This part is the centre of a six-rotor training drone and keeps light rain off its electronics. From the plan centre, with depths from the open rim (which takes a gasket and canopy), six arm fittings bolt to near-upright faces 154 mm out, every 60°: M3 at ±21.5 mm, 13 and 42 mm down, with a 22 mm cable port 24 mm down, and 12 N m on each. Their screws pass through the wall into tapped 3 mm aluminium brackets inside it, which a plate at the rim ties together. Four legs screw on below (M3 at x ±73 and ±95, y ±36.5 and ±71.5), each bringing 200 N and 30 N m on landing; so do a tray (x ±53, y 0 and ±71.5), an 80 × 106 mm power board (±35, ±48), its cover (±25, ±64) and a 34 × 16 mm battery socket at y 120 (screws at x ±23). Posts stand inside at ±54, ±32, a 10 mm lamp faces aft 24 mm down, and 1,500 are needed a year.

One piece has to join arms, legs, tray and electronics and stay shut to rain, so I mould a tub in PA6-GF30. The walls are 3 mm, the floor 2.5 mm and the depth 52 mm, which leaves material under the lower arm screws.

The landing moments decide the floor. Ribs reaching 26 mm above the underside box in each leg's screws, and cross beams run through the boxes from left to right, so opposite legs work against each other and not on a thin floor. I estimate 47 MPa in them, to be tested.

A recess 9 mm deep takes the power board from below. Screws from below go into M3 brass inserts in bosses, since the joints will be reopened.

The outer faces lean by 1° of draft, so the tool opens straight. The 31 holes in the walls face seven ways, and each way would need a slide; they are drilled in an indexing jig instead.

The model, in CadQuery:

```python
"""Body. Its underside is at z = 0 and its open rim at z = 52; +y points aft."""

import math
import cadquery as cq

BODY_Z = 452
BODY_H = 52
BODY_WALL = 3
BODY_FLOOR = 2.5
DRAFT = 1
FACE_R = 154
FACE_HALF = 30
WAIST = (106, 45)
NOSE = [(44, 146), (33, 157), (16, 160)]
RIB_W, RIB_TOP, RIB_SIDE, RIB_END = 1.8, 9, 14, 140
BEAM_W, BEAM_TOP, BEAM_DRAFT, BEAM_WELL_Y = 2.6, 26, 0.7, 52  # deep ribs that tie the left legs to the right
BOSS_D = 8.5
WELL_W, WELL_L, WELL_H = 84, 110, 9  # recess for the power board
WINDOW_W, WINDOW_L = 70, 88
CABLE_PORT_D, CABLE_PORT_Z = 22, -24
INSERT_D, INSERT_L, INSERT_HOLE_L = 4, 6, 7.2  # M3 heat-set insert
M3_CLEAR = 3.4
RIM_Z = BODY_Z + BODY_H
POST_AT = (54, 32)
BOARD_SCREW_AT = (35, 48)
COVER_SCREW_AT = (25, 64)
INLET_Y = 120
INLET_W = 34
INLET_L = 16
INLET_SCREW_X = 23
LIGHT_D = 10
LIGHT_Z = 28
ROOT_SCREW_Y, ROOT_SCREW_Z = 21.5, (-13, -42)  # down from the rim
SKID_X = 231
FOOT_D = 30
LEG_Y = 54
SPLAY = 19
SOCKET_SCREW_X, SOCKET_SCREW_Y = (-7.5, 14.5), 17.5
SKID_Z = FOOT_D / 2
LEG_RUN = (BODY_Z - SKID_Z) / math.cos(math.radians(SPLAY))
LEG_TOP_X = SKID_X - LEG_RUN * math.sin(math.radians(SPLAY))
TRAY_SCREW_X, TRAY_SCREW_Y = 53, (-71.5, 0, 71.5)
FACE = cq.Location((FACE_R, 0, RIM_Z), (0, 1, 0), DRAFT)
OUTWARD = cq.Location((0, 0, 0), (0, 1, 0), 90)  # turns a part's z along x


def tan(degrees):
    return math.tan(math.radians(degrees))


def turned(x, y, degrees):
    c, s = math.cos(math.radians(degrees)), math.sin(math.radians(degrees))
    return x * c - y * s, x * s + y * c


def corners(x, y):
    return [(x, y), (-x, y), (-x, -y), (x, -y)]


def all_round(quarter):
    """The whole of an outline that is symmetric about both axes, anticlockwise."""
    half = quarter + [(-x, y) for x, y in reversed(quarter)]
    return half + [(-x, -y) for x, y in half]


def inset(points, by):
    """An anticlockwise outline with every side moved in."""
    moved = []
    for a, b, c in zip(points[-1:] + points, points, points[1:] + points[:1]):
        u = (cq.Vector(*b) - cq.Vector(*a)).normalized()
        v = (cq.Vector(*c) - cq.Vector(*b)).normalized()
        k = by / (1 + u.dot(v))
        moved.append((b[0] - k * (u.y + v.y), b[1] + k * (u.x + v.x)))
    return moved


def rounded(points, radius):
    outline = cq.Wire.makePolygon([cq.Vector(x, y, 0) for x, y in points], close=True)
    face = cq.Face.makeFromWires(outline)
    return face.fillet2D(radius, face.Vertices()).outerWire()


def rounded_rect(width, length, radius):
    return cq.Sketch().rect(width, length).vertices().fillet(radius).reset()


LOBES = [(FACE_R, FACE_HALF), WAIST, turned(FACE_R, -FACE_HALF, 60), turned(FACE_R, FACE_HALF, 60)]
RIM = all_round(LOBES + NOSE)
SOCKET_SCREWS = [(x, y) for x in SOCKET_SCREW_X for y in (-SOCKET_SCREW_Y, SOCKET_SCREW_Y)]
ROOT_SCREWS = [(y, z) for z in ROOT_SCREW_Z for y in (-ROOT_SCREW_Y, ROOT_SCREW_Y)]
LEG_INSERTS = [p for x, y in SOCKET_SCREWS for p in corners(LEG_TOP_X + x, LEG_Y + y)]
INLET_SCREWS = [(-INLET_SCREW_X, INLET_Y), (INLET_SCREW_X, INLET_Y)]
TRAY_SCREWS = [(x, y) for x in (TRAY_SCREW_X, -TRAY_SCREW_X) for y in TRAY_SCREW_Y]
FLOOR_INSERTS = LEG_INSERTS + TRAY_SCREWS + corners(*COVER_SCREW_AT) + INLET_SCREWS
TAIL = (
    cq.Location((0, 0, BODY_H), (0, 0, 1), 90)
    * cq.Location((NOSE[-1][1], 0, 0), (0, 1, 0), DRAFT)
    * cq.Location((0, 0, LIGHT_Z - BODY_H))
    * OUTWARD
)


def rim_section(z, by, radius):
    """The body's drafted outline at a height above its underside, moved in."""
    return rounded(inset(RIM, by + (BODY_H - z) * tan(DRAFT)), radius).moved(cq.Location((0, 0, z)))


INNER_X, OUTER_X = (LEG_TOP_X + x for x in SOCKET_SCREW_X)
NEAR_Y, FAR_Y = LEG_Y - SOCKET_SCREW_Y, LEG_Y + SOCKET_SCREW_Y


def in_each_quarter(ribs):
    return [pair for a, b in ribs for pair in zip(corners(*a), corners(*b))]


def body_ribs():
    """The floor's low ribs from end to end: those at the sides, then those fore and aft."""
    well_x, lobe_r, nose_y = WELL_W / 2 + 1, 122, INLET_Y + 16
    sides = in_each_quarter([((well_x, RIB_SIDE), (RIB_END, RIB_SIDE))])
    quarter = []
    for y in (-RIB_SIDE, RIB_SIDE):
        start = (FAR_Y - y / 2) / math.sin(math.radians(60))
        quarter.append((turned(start, y, 60), turned(RIB_END, y, 60)))
    quarter.append((turned(lobe_r, -RIB_SIDE, 60), turned(lobe_r, RIB_SIDE, 60)))
    ends = in_each_quarter(quarter)
    for s in (-1, 1):
        sides += [((s * x, -NEAR_Y), (s * x, NEAR_Y)) for x in (INNER_X, OUTER_X)]
        sides += [((s * lobe_r, -RIB_SIDE), (s * lobe_r, RIB_SIDE))]
        ends += [((-44, s * 100), (44, s * 100)), ((0, s * FAR_Y), (0, s * 100)), ((-40, s * nose_y), (40, s * nose_y))]
    return sides, ends


def body_beams():
    """A box of deep ribs over each leg's screws, and two beams from wall to wall through each pair of boxes."""
    well_x, side_x = WELL_W / 2 + 1, WAIST[0] - 3
    near = [(side_x + 0.6, WAIST[1] - 2), (OUTER_X, NEAR_Y), (INNER_X, NEAR_Y), (well_x, BEAM_WELL_Y)]
    beams = in_each_quarter([*zip(near, near[1:]), *[((x, NEAR_Y), (x, FAR_Y)) for x in (INNER_X, OUTER_X)]])
    return beams + [((-x, s * y), (x, s * y)) for x, y in ((side_x, FAR_Y), (well_x, BEAM_WELL_Y)) for s in (-1, 1)]


def rib_place(a, b):
    """The middle of a rib with its heading, and its length."""
    dx, dy = b[0] - a[0], b[1] - a[1]
    middle = ((a[0] + b[0]) / 2, (a[1] + b[1]) / 2, 0)
    return cq.Location(middle, (0, 0, 1), math.degrees(math.atan2(dy, dx))), math.hypot(dx, dy)


def drafted_ribs(ribs, extra, width, height, draft):
    """Ribs that are each drafted on all four sides, joined."""
    first, *others = [
        cq.Workplane("XY", origin=(0, 0, 1))
        .rect(length + extra, width)
        .extrude(height, taper=draft)
        .val()
        .moved(place)
        for place, length in [rib_place(*ends) for ends in ribs]
    ]
    return cq.Workplane(obj=first.fuse(*others).clean())


def bosses(points, z, height):
    boss = cq.Solid.makeCone(BOSS_D / 2 + 0.15, BOSS_D / 2, height)
    return cq.Workplane("XY", origin=(0, 0, z)).pushPoints(points).eachpoint(lambda at: boss.moved(at), True)


FACE_HOLES = [
    (cq.Location((0, 0, -BODY_Z), (0, 0, 1), 60 * k) * FACE * cq.Location((0, y, z)) * OUTWARD, d)
    for k in range(6)
    for y, z, d in [(0, CABLE_PORT_Z, CABLE_PORT_D), *[(*at, M3_CLEAR) for at in ROOT_SCREWS]]
] + [(TAIL, LIGHT_D + 0.2)]


def body_moulding():
    """The body before its walls are drilled."""
    shell = cq.Solid.makeLoft([rim_section(0, 2, 3), rim_section(2, 0, 3), rim_section(BODY_H, 0, 3)], True)
    room = cq.Solid.makeLoft(
        [rim_section(BODY_FLOOR, BODY_WALL, 1.5), rim_section(BODY_H + 1, BODY_WALL, 1.5)], True
    )
    body = cq.Workplane(obj=shell).cut(cq.Workplane(obj=room).faces("<Z").edges().fillet(1.2))

    body = body.union(
        cq.Workplane("XY", origin=(0, 0, 1))
        .placeSketch(rounded_rect(WELL_W + 2 * BODY_FLOOR, WELL_L + 2 * BODY_FLOOR, 6))
        .extrude(WELL_H + BODY_FLOOR - 1, taper=DRAFT)
    )

    side_ribs, end_ribs = body_ribs()
    body = body.union(drafted_ribs(side_ribs, 0, RIB_W + 0.2, RIB_TOP - 2, DRAFT))
    ribs = cq.Sketch()
    for place, length in [rib_place(*ends) for ends in end_ribs]:
        ribs = ribs.push([place]).rect(length, RIB_W + 0.2).reset()
    ribs = ribs.clean()
    body = body.union(
        cq.Workplane("XY", origin=(0, 0, 1)).placeSketch(ribs).extrude(RIB_TOP - 2, taper=DRAFT)
    )
    body = body.union(drafted_ribs(body_beams(), 0.6, BEAM_W, BEAM_TOP - 1, BEAM_DRAFT))

    body = body.union(bosses(FLOOR_INSERTS + corners(*POST_AT), 1, RIB_TOP - 1))
    body = body.union(bosses(corners(*BOARD_SCREW_AT), WELL_H + 1, INSERT_L + 1))

    body = body.cut(
        cq.Workplane("XY").placeSketch(rounded_rect(WELL_W, WELL_L, 4)).extrude(WELL_H, taper=DRAFT)
    )
    window = rounded_rect(WINDOW_W, WINDOW_L, 12)
    inlet = rounded_rect(INLET_W + 0.4, INLET_L + 0.4, 1).moved(cq.Location((0, INLET_Y, 0)))
    body = body.cut(cq.Workplane("XY").placeSketch(window, inlet).extrude(BODY_H / 2))
    body = body.cut(
        cq.Workplane("XY")
        .pushPoints(corners(*POST_AT) + corners(*BOARD_SCREW_AT))
        .circle(INSERT_D / 2)
        .extrude(BODY_H / 2)
    )
    return body.cut(cq.Workplane("XY").pushPoints(FLOOR_INSERTS).circle(INSERT_D / 2).extrude(INSERT_HOLE_L))


drill_l = 2 * BODY_WALL + 1
drills = [
    cq.Solid.makeCylinder(d / 2, drill_l, cq.Vector(0, 0, -drill_l / 2)).moved(place) for place, d in FACE_HOLES
]

result = body_moulding().cut(cq.Compound.makeCompound(drills))
```
